- Turns in place inside a finger drive and moves a steel push rod, M2.5 × 0.45, along its axis.
- Datum: the rear face of the drive's ball bearing; forward is positive.
- Bearing inner ring: bore 4 mm, from 0 to 4 mm, end faces 5.6 mm across.
- Behind it, the reducer's output ring drives the nut through a recess from −1.6 to −0.1 mm: 5.02 mm round, with two flats 4.22 mm apart. Nothing may reach further back.
- In front, a ring nut with M4 × 0.35 thread, 1.7 mm long, clamps the bearing.
- At full stroke the rod's tail stands at 1.1 mm, and 4.5 mm of thread must still be engaged.
- Load: 480 N forward standing still, 210 N backward. Speed: up to 3,200 rpm.
- It is the part meant to wear, and must lift out of the output ring.
- 2,400 a year.

The nut slides on steel under load and should wear before the rod, so it is phosphor bronze. It is turned, with the journal and both threads cut in one chucking so that they share an axis.

The 4 mm journal runs through the bearing and on under the ring nut, to 5.7 mm. With the rod's tail at 1.1 mm, that keeps about 4.6 mm of thread engaged. At 480 N the thread's cylinder, π × 2.5 × 4.5 mm, carries about 14 MPa.

A head 1.5 mm thick forms the shoulder behind the bearing. It is 5 mm across, so it touches only the inner ring, and about 5.6 mm² of contact takes 480 N at 86 MPa. Two milled flats, 4.2 mm apart, fit the output ring with 0.02 mm of play. They transmit torque without glue, so a worn nut lifts straight out.

The model, in build123d:

```python
"""Drive nut. Turns with the reducer's output ring, out of which it lifts; z = 0 is its shoulder behind the bearing."""

import math
from build123d import *

PITCH = {1.6: 0.35, 2: 0.4, 2.5: 0.45, 3: 0.5, 4: 0.7, 5: 0.8}
THRUST_BORE = 4
THRUST_WIDTH = 4
NUT_HEAD_D, NUT_HEAD, NUT_FLATS = 5, 1.5, 4.2  # the output ring drives the nut by two flats
COLLAR_LENGTH = 1.7
ROD_D = 2.5


def belt(*rounds):
    """The outline that runs anticlockwise round circles (u, v, radius); a negative radius is an inside corner."""
    spans = []
    for (u0, v0, r0), (u1, v1, r1) in zip(rounds, rounds[1:] + rounds[:1]):
        out = math.atan2(v1 - v0, u1 - u0) - math.acos((r0 - r1) / math.hypot(u1 - u0, v1 - v0))
        way = Vector(math.cos(out), math.sin(out))
        spans.append((Vector(u0, v0) + way * r0, Vector(u1, v1) + way * r1))
    edges = []
    for (a, b), (c, _) in zip(spans, spans[1:] + spans[:1]):
        edges.append(Edge.make_line(a, b))
        if (c - b).length > 1e-6:
            edges.append(Edge.make_tangent_arc(b, b - a, c))
    return Face(Wire(edges))


def polygon(*points):
    return Face(Wire.make_polygon([Vector(*p) for p in points]))


def window(u0, u1, v0, v1, radius=0):
    """A rectangle between its edges, with round corners."""
    (u0, u1), (v0, v1) = sorted((u0, u1)), sorted((v0, v1))
    if not radius:
        return polygon((u0, v0), (u1, v0), (u1, v1), (u0, v1))
    return belt((u0 + radius, v0 + radius, radius), (u1 - radius, v0 + radius, radius), (u1 - radius, v1 - radius, radius), (u0 + radius, v1 - radius, radius))


def disc(u, v, d):
    return Face(Wire.make_circle(d / 2, Plane((u, v, 0))))


def along_z(sketch, start, end, mode=Mode.ADD):
    return extrude(Plane.XY.offset(start) * sketch, amount=end - start, dir=(0, 0, 1), mode=mode)


def turned(outline, at=Plane.XY, mode=Mode.ADD):
    """Revolves corners (r, z) about the plane's normal; (r, z, radius) is reached by an arc."""
    edges = []
    for a, b in zip(outline, outline[1:] + outline[:1]):
        start, end = Vector(a[0], 0, a[1]), Vector(b[0], 0, b[1])
        if len(b) > 2:
            chord = end - start
            rise = abs(b[2]) - math.sqrt(max(b[2] ** 2 - chord.length ** 2 / 4, 0))
            edges.append(Edge.make_three_point_arc(start, (start + end) / 2 + Vector(chord.Z, 0, -chord.X).normalized() * math.copysign(rise, b[2]), end))
        elif (end - start).length > 1e-6:
            edges.append(Edge.make_line(start, end))
    return revolve(at * Face(Wire(edges)), Axis(at.origin, at.z_dir), mode=mode)


def bore(at, way, d, depth, mouth=0.0, point=False):
    """A hole from a point, with a countersink of diameter mouth and, if it is blind, the drill's point."""
    top = [(0, -0.01), (mouth / 2 + 0.01, -0.01), (d / 2, (mouth - d) / 2)] if mouth else [(0, 0), (d / 2, 0)]
    turned([*top, (d / 2, depth), (0, depth + point * 0.18 * d)], Plane(Vector(at), z_dir=Vector(way)), Mode.SUBTRACT)


def core_size(thread):
    return round(thread - PITCH[thread], 2)


def drill_depth(thread, depth):
    return depth + 2 * PITCH[thread]


def tapped(at, way, thread, depth, blind=True):
    bore(at, way, thread, depth)
    if blind:
        bore(at, way, core_size(thread), drill_depth(thread, depth), point=True)


def nut_head(play=0.0):
    return (disc(0, 0, NUT_HEAD_D + play) & window(-(NUT_FLATS + play) / 2, (NUT_FLATS + play) / 2, -NUT_HEAD_D, NUT_HEAD_D)).face()


journal, end = THRUST_BORE / 2, THRUST_WIDTH + COLLAR_LENGTH
with BuildPart() as nut:
    along_z(nut_head(), -NUT_HEAD, 0)
    turned([(0, 0), (journal, 0), (journal, end - 0.2), (journal - 0.2, end), (0, end)])
    tapped((0, 0, end), (0, 0, -1), ROD_D, end + NUT_HEAD, blind=False)

result = nut.part
```
